A robot's floor platform rests on a rectangular frame, 1,120 × 740 mm outside and 120 high, and this member closes one of its 740 mm ends. It is welded at both ends to long members that are 60 wide and 120 high and cut at 45°, and a 20 mm steel deck is welded on top. Floor anchors stand 265 mm to each side of the member's middle, in 20 mm plates that are welded to its inner face in the frame's corners, and in an emergency stop either one may have to hold its corner down with 4.7 kN while the robot tilts the frame toward the other. The platform stands indoors; 1,200 members are needed a year.

The member has to match the long ones at a mitre and resist bending between two anchors. I take S235 rectangular tube, 60 × 120 with a 4 mm wall, because it welds easily and needs only a saw and a drill.

If the deck is ignored, the moment is 4.7 kN × 0.265 m = 1.25 kN m. The tube's section modulus is 39,000 mm³ at its weakest place, the vent hole in the middle, so the stress is 32 N/mm² against a yield of 235.

Both ends are sawn at 45°. The outer face is 740 long and the inner one 620, and the mitres leave no open tube end at the frame's corners. Welding closes the frame all round, so a 6 mm hole in the middle of the underside lets the heated air out. It faces the floor, where it isn't seen.

The model, in build123d:

```python
"""Short beam."""

import math
from collections import namedtuple
from build123d import *

LEAD = 0.5
SEAL_LEAD = 1.5
Thread = namedtuple("Thread", "pitch clear head cbore key")
M = {3: Thread(0.5, 3.4, 5.5, 6.5, 2.5), 4: Thread(0.7, 4.5, 7, 8, 3), 5: Thread(0.8, 5.5, 8.5, 10, 4), 6: Thread(1, 6.6, 10, 11, 5),
     8: Thread(1.25, 9, 13, 15, 6), 10: Thread(1.5, 11, 16, 18, 8), 12: Thread(1.75, 13.5, 18, 20, 10), 16: Thread(2, 18, 24, 36, 14)}
DECK_W = 740
BEAM_W, BEAM_H, BEAM_T = 60, 120, 4  # width, height and wall
WRIST_SQUEEZED = 1.6
CORD_GROOVE = 2.5
WAYS = {"+X": (1, 0, 0), "-X": (-1, 0, 0), "+Y": (0, 1, 0), "-Y": (0, -1, 0), "+Z": (0, 0, 1), "-Z": (0, 0, -1)}


def on(x, y, z, normal="+Z", across=None):
    """A work plane through a point."""
    across = across or ("+Y" if normal in ("+X", "-X") else "+X")
    return Plane((x, y, z), x_dir=WAYS.get(across, across), z_dir=WAYS.get(normal, normal))


def corners(points):
    """Each corner (x, y) or (x, y, radius) of an outline as its arc's start, middle and end."""
    out = []
    for k, p in enumerate(points):
        here, back, ahead = (Vector(*q[:2]) for q in (p, points[k - 1], points[(k + 1) % len(points)]))
        if len(p) < 3 or not p[2]:
            out.append((here, None, here))
            continue
        u, v = (back - here).normalized(), (ahead - here).normalized()
        half = math.acos(u.dot(v)) / 2
        leg = p[2] / math.tan(half)
        out.append((here + u * leg, here + (u + v).normalized() * (p[2] / math.sin(half) - p[2]), here + v * leg))
    return out


def outline(points):
    """A sketch of lines with rounded corners."""
    arcs = corners(points)
    with BuildSketch() as sketch:
        with BuildLine():
            for (a, mid, b), (c, _, _) in zip(arcs, arcs[1:] + arcs[:1]):
                if mid is not None:
                    ThreePointArc(a, mid, b)
                if (c - b).length > 1e-6:
                    Line(b, c)
        make_face()
    return sketch.face()


def oblong(x0, x1, y0, y1, r=0):
    return [(x0, y0, r), (x1, y0, r), (x1, y1, r), (x0, y1, r)]


def turned(profile, plane=Plane.XY, arc=360):
    """A profile (radius, height) revolved about a plane's normal."""
    with BuildPart() as body:
        revolve(Plane(plane.origin, x_dir=plane.x_dir, z_dir=-plane.y_dir) * outline(profile), Axis(plane.origin, plane.z_dir), arc)
    return body.part


def drawn(points, plane, height, taper=0):
    """An outline extruded from a plane; a negative height goes under it."""
    with BuildPart() as body:
        face = plane * outline(points)
        extrude(face if face.normal_at().dot(plane.z_dir) * height > 0 else -face, abs(height), taper=taper)
    return body.part


Flat = namedtuple("Flat", "name plane shape above", defaults=[3])  # shape: a diameter or an outline
Seat = namedtuple("Seat", "name plane steps fits", defaults=[()])  # steps: diameter and depth; fits: the H7 diameters
Drilled = namedtuple("Drilled", "name plane points d depth")
Sunk = namedtuple("Sunk", "name plane points d above")  # a counterbore or spot face, whose floor is the plane
Reamed = namedtuple("Reamed", "name plane points d depth chips", defaults=[0.8])  # chips: how much deeper the drill goes
Tapped = namedtuple("Tapped", "name plane points m depth drill pitch", defaults=[0, 0])
Notch = namedtuple("Notch", "name plane length depth")  # a vee of 90 degrees along the plane's x
Mouth = namedtuple("Mouth", "name plane d")  # the lead-in of 30 degrees to a bore that an O-ring enters
Gland = namedtuple("Gland", "name plane d")  # an O-ring's groove in a face; d is its middle
MOUTH_W = SEAL_LEAD * math.tan(math.radians(30))


def pitch_of(hole):
    return hole.pitch or M[hole.m].pitch


def tap_drill(hole):
    """Diameter and depth of a thread's core hole."""
    return round(hole.m - pitch_of(hole) + 1e-6, 1), hole.drill or hole.depth + 3 * pitch_of(hole)


def ream_drill(hole):
    return round(hole.d - 0.2, 1), hole.depth + hole.chips


def drill_point(d):
    return d / 2 / math.tan(math.radians(59))


def cutters(features):
    out = []
    for f in features:
        if isinstance(f, Flat):
            out.append(drawn(f.shape, f.plane, f.above) if isinstance(f.shape, list) else turned(oblong(0, f.shape / 2, 0, f.above), f.plane))
            continue
        if isinstance(f, Notch):
            out.append(f.plane.location * drawn([(0, -f.depth), (f.depth + 1, 1), (-f.depth - 1, 1)], Plane.YZ.offset(-f.length / 2), f.length))
            continue
        if isinstance(f, Mouth):
            out.append(turned([(0, 0), (f.d / 2 + MOUTH_W, 0), (f.d / 2 - MOUTH_W, -2 * SEAL_LEAD), (0, -2 * SEAL_LEAD)], f.plane))
            continue
        if isinstance(f, Gland):
            out.append(turned(oblong((f.d - CORD_GROOVE) / 2, (f.d + CORD_GROOVE) / 2, -WRIST_SQUEEZED, 0), f.plane))
            continue
        if isinstance(f, Seat):
            profile, top = [(0, 0)], 0
            for d, depth in f.steps:
                profile += ([(d / 2 + LEAD, -top), (d / 2, -top - LEAD)] if d in f.fits else [(d / 2, -top)]) + [(d / 2, -depth)]
                top = depth
            out.append(turned(profile + [(0, -top)], f.plane))
            continue
        if isinstance(f, (Tapped, Reamed)):
            size, (d, depth) = (f.m, tap_drill(f)) if isinstance(f, Tapped) else (f.d, ream_drill(f))
            profile = [(0, 0), (size / 2, 0), (size / 2, -f.depth), (d / 2, -f.depth), (d / 2, -depth), (0, -depth - drill_point(d))]
        else:
            profile = oblong(0, f.d / 2, 0, f.above) if isinstance(f, Sunk) else oblong(0, f.d / 2, -f.depth, 0)
        hole = turned(profile).solid()
        out += [f.plane.location * Pos(*point) * hole for point in f.points]
    return out


CENTRE = [(0, 0)]
BEAM_VENT = Drilled("Vent for welding", on(0, 0, -BEAM_H / 2, "-Z"), CENTRE, 6, BEAM_T + 1)
length = DECK_W
mitred = True

with BuildPart() as tube:
    with BuildSketch(Plane.YZ):
        RectangleRounded(BEAM_W, BEAM_H, 1.5 * BEAM_T)
        RectangleRounded(BEAM_W - 2 * BEAM_T, BEAM_H - 2 * BEAM_T, 0.5 * BEAM_T, mode=Mode.SUBTRACT)
    extrude(amount=length / 2, both=True)
    for end in (-1, 1) if mitred else ():
        split(bisect_by=Plane((end * (length - BEAM_W) / 2, 0, 0), z_dir=(-end, -1, 0)))
    add(cutters([BEAM_VENT]), mode=Mode.SUBTRACT)

result = tube.part
```
